Body of a small air cylinder that locks a compliant wrist and serves as its travel stop. Datum: barrel end, z = 0, robot upward, air fittings at 0°.

- Robot plate at z = 25.5: 20 mm locating hole, M4 screws on a 37 mm circle at 13°, 133°, 253°, 3.1 mm dowel hole at 107°.
- Piston 21.8 mm with a 1.5 mm O-ring; the collar on it ends at z = 20.8, stroke 5.5 mm down. Rod 8.97 mm above it.
- Bush 13.03 × 4.5 mm, its top at z = 29, above a 1.5 mm rod O-ring.
- Cap 23.02 mm, z = 2.9 to 7.9, with O-ring, held by a 23 × 1.2 circlip below.
- Three legs at 60°, 180°, 300°, between 33 and 43.5 mm diameters, 26° wide inside and 44° outside. Stop them at 3.3 mm sideways near z = 0; leave 3.9 mm above z = 4.5.
- A 33 mm boss strikes the end at up to 2,646 N; a disc lands at z = 29.
- Air 0.68 MPa, two M3 fittings with 8 mm bodies.
- 500 a year.

One piece has to be pressure vessel, guide and stop, so I turn and bore it from 6061-T6 and hard anodise it for wear. The seats of bush and cap are 13 H7 and 23 H7 with the coat on: the press alone holds the bush against the air.

- The bore is 22 mm. A 33 mm barrel gives the boss a broad landing: even if the slots left only half the ring, 2,646 N over 183 mm² is 14 MPa.
- A 56 mm flange, 8 mm thick, takes the M4 threads and leaves a closed rim outside the slots.
- Behind the slots the pressurised wall is 1.1 mm at its thinnest, beside the cap. Hoop stress there is 0.68 × 11.5 / 1.1 = 7 MPa.
- The slots are narrower over the first 4.5 mm, so the legs stop there.
- The lower port opens into a 22.6 mm relief. The piston's O-ring passes the port's edge unsqueezed and then meets a 20° lead-in.
- The ports are 12.5 mm apart, which clears two 8 mm fittings. Shallow spot faces seat the gaskets.

The model, in CadQuery:

```python
"""Cylinder. z = 0 is the barrel's end; the air ports face +X. Heights named Z_ count from the wrist's tool face, 13.5 lower."""

import math
import cadquery as cq

PLATE_T = 7
HEIGHT = 50
EDGE, LEAD = 0.3, 0.5  # broken edges and lead-ins
THIRDS = (0, 120, 240)
M3 = 3
M4 = 4
BURR = 0.2  # chamfer of a screw hole
LIFT = 0.5
DOWEL_TIGHT = 0.02
ROD_D = 9
DISC_D, DISC_SUNK = 43.5, 1.5
DISC_T = 5.5
LEG_BORE = 33
LEG_OUTER, LEG_INNER = 22, 13  # half angles of a leg
Z_DISC_TOP = HEIGHT - DISC_SUNK
Z_DISC = Z_DISC_TOP - DISC_T
FIRST_LEG = 60  # +X, with the air ports, lies midway between two legs
SEAT_T = 2.5
SEAT_BOSS = 3
SETTING_T = 1.5
RECESS_DEPTH = 1
Z_SETTING = PLATE_T - RECESS_DEPTH
Z_SEAT = Z_SETTING + SETTING_T
Z_FOOT = Z_SEAT + SEAT_T
Z_BOSS = Z_FOOT + SEAT_BOSS
SWAY = 3.9  # room round disc and legs, which move 3.64 at full tilt
FLANGE_D = 56
Z_JOINT = 39  # cylinder meets robot plate
Z_FLANGE = 31
BARREL_D = LEG_BORE
Z_BARREL = Z_BOSS + LIFT  # a push lands the boss here
Z_NECK = Z_DISC - LIFT  # a pull lands the disc here
STOP_SWAY, STOP_L = 3.3, 4.5  # the slots narrow at the barrel's end, and stop the legs before anything meets the rod
NECK_D, NECK_FIT = 20, 0.06  # the pressed bush takes 0.02 of this play
BORE = 22
Z_HEAD = 35
CAP_D = 23
CAP_T = 5
RAMP = 1.4  # length of a 20 degree lead-in for each mm of diameter; the cap's own stops on the one at its seat's end
CAP_END = (CAP_D + BORE) / 2
CAP_LEAD = RAMP * (CAP_D - CAP_END)
EASE = 0.6  # the rings' lead-ins open this much wider: at the mouth, behind the circlip's groove and behind the lock port
EASE_L = RAMP * EASE
RELIEF_D, RELIEF_PAST = BORE + EASE, 0.1  # the lock port opens into this relief, so the piston's ring passes its edge unsqueezed
CAP_PLAY = 0.1  # lets the circlip in
Z_CLIP, CLIP_GROOVE, CLIP_SLOT, CLIP_T = 15.2, 24.1, 1.3, 1.2  # DIN 472 23 x 1.2
Z_UNLOCK, Z_LOCK = 35, 22.5  # air ports M3 x 0.5
SPOT_D, SPOT_DEPTH = 6, 0.3  # seat of the fitting's gasket
PORT_DEPTH, PASSAGE_D = 4.5, 2
PASSAGE_END = BORE / 2 - 1
BODY_PCD, BODY_SCREW_AT = 37, 13
KEY_D = 3
KEY_AT = THIRDS[1] - BODY_SCREW_AT
Z_CAP = Z_CLIP + CLIP_T
Z_ENTRY = Z_CLIP + CLIP_SLOT
Z_RAMP = Z_CAP + CAP_T - CAP_LEAD + CAP_PLAY
Z_RELIEF, Z_RELIEF_END = Z_RAMP + RAMP * (CAP_D - RELIEF_D), Z_LOCK + PASSAGE_D / 2 + RELIEF_PAST
AIR_PORTS = ((FLANGE_D, Z_UNLOCK), (BARREL_D, Z_LOCK))
ROD_HOLE = ROD_D + 0.2
GLAND = 1.3
GROOVE_W = 2
BUSH_D = 13
BUSH_L = 4.5
Z_BUSH = Z_NECK - BUSH_L


def polar(radius, angle):
    return radius * math.cos(math.radians(angle)), radius * math.sin(math.radians(angle))


def ring_of(pcd, first, count=3):
    """Centres of evenly spaced holes."""
    return [polar(pcd / 2, first + k * 360 / count) for k in range(count)]


def half_section(corners, base=0):
    """Half section of a turned piece from (diameter, z) or (diameter, z, chamfer) corners; the height base becomes z = 0."""
    points = [(c[0] / 2, c[1] - base) for c in corners]
    profile = []
    for i, corner in enumerate(corners):
        x, z = points[i]
        if len(corner) == 3:
            for end in (points[i - 1], points[(i + 1) % len(points)]):
                part = corner[2] / math.dist((x, z), end)
                profile.append((x + part * (end[0] - x), z + part * (end[1] - z)))
        else:
            profile.append((x, z))
    return cq.Workplane("XZ").polyline(profile).close()


def leg_outline(sway, base=0):
    """Section, at height base, of the slot that leaves the stopper's leg on +X that much room."""
    outer, inner = DISC_D / 2, LEG_BORE / 2
    return (
        cq.Workplane("XY", origin=(0, 0, base))
        .moveTo(*polar(outer, -LEG_OUTER))
        .threePointArc((outer, 0), polar(outer, LEG_OUTER))
        .lineTo(*polar(inner, LEG_INNER))
        .threePointArc((inner, 0), polar(inner, -LEG_INNER))
        .close()
        .offset2D(sway, "arc")
    )


joint, flange_t, seal_d = Z_JOINT - Z_BARREL, Z_JOINT - Z_FLANGE, ROD_D + 2 * GLAND
section = half_section([
    (CAP_D + EASE, Z_BARREL), (BARREL_D, Z_BARREL, LEAD), (BARREL_D, Z_FLANGE), (FLANGE_D, Z_FLANGE, EDGE), (FLANGE_D, Z_JOINT, EDGE),
    (NECK_D - NECK_FIT, Z_JOINT), (NECK_D - NECK_FIT, Z_NECK, LEAD), (BUSH_D, Z_NECK, EDGE), (BUSH_D, Z_BUSH), (seal_d, Z_BUSH),
    (seal_d, Z_BUSH - GROOVE_W), (ROD_HOLE, Z_BUSH - GROOVE_W), (ROD_HOLE, Z_HEAD, EDGE), (BORE, Z_HEAD), (BORE, Z_RELIEF_END + EASE_L),
    (RELIEF_D, Z_RELIEF_END), (RELIEF_D, Z_RELIEF), (CAP_D, Z_RAMP), (CAP_D, Z_ENTRY + EASE_L), (CAP_D + EASE, Z_ENTRY),
    (CLIP_GROOVE, Z_ENTRY), (CLIP_GROOVE, Z_CLIP), (CAP_D, Z_CLIP), (CAP_D, Z_BARREL + EASE_L)], Z_BARREL)
cylinder = section.revolve(360, (0, 0, 0), (0, 1, 0))

stop = leg_outline(STOP_SWAY).extrude(STOP_L)
slot = leg_outline(SWAY, STOP_L).extrude(joint - STOP_L)
for angle in THIRDS:
    for room in (stop, slot):
        cylinder = cylinder.cut(room.rotate((0, 0, 0), (0, 0, 1), FIRST_LEG + angle))

flange_top = cq.Workplane("XY", origin=(0, 0, joint))
cylinder = (
    cylinder.copyWorkplane(flange_top)
    .pushPoints(ring_of(BODY_PCD, BODY_SCREW_AT))
    .cskHole(M4, M4 + 2 * BURR, 90, flange_t)
)
cylinder = (
    cylinder.copyWorkplane(flange_top)
    .pushPoints([polar(BODY_PCD / 2, KEY_AT)])
    .cskHole(KEY_D - DOWEL_TIGHT, KEY_D + 2 * EDGE, 90, flange_t)
)

for d, z in AIR_PORTS:
    face = d / 2 - SPOT_DEPTH
    for diameter, length in ((SPOT_D, SPOT_DEPTH), (M3, -PORT_DEPTH), (PASSAGE_D, PASSAGE_END - face)):
        cylinder = cylinder.cut(
            cq.Workplane("YZ", origin=(face, 0, z - Z_BARREL)).circle(diameter / 2).extrude(length)
        )

result = cylinder
```
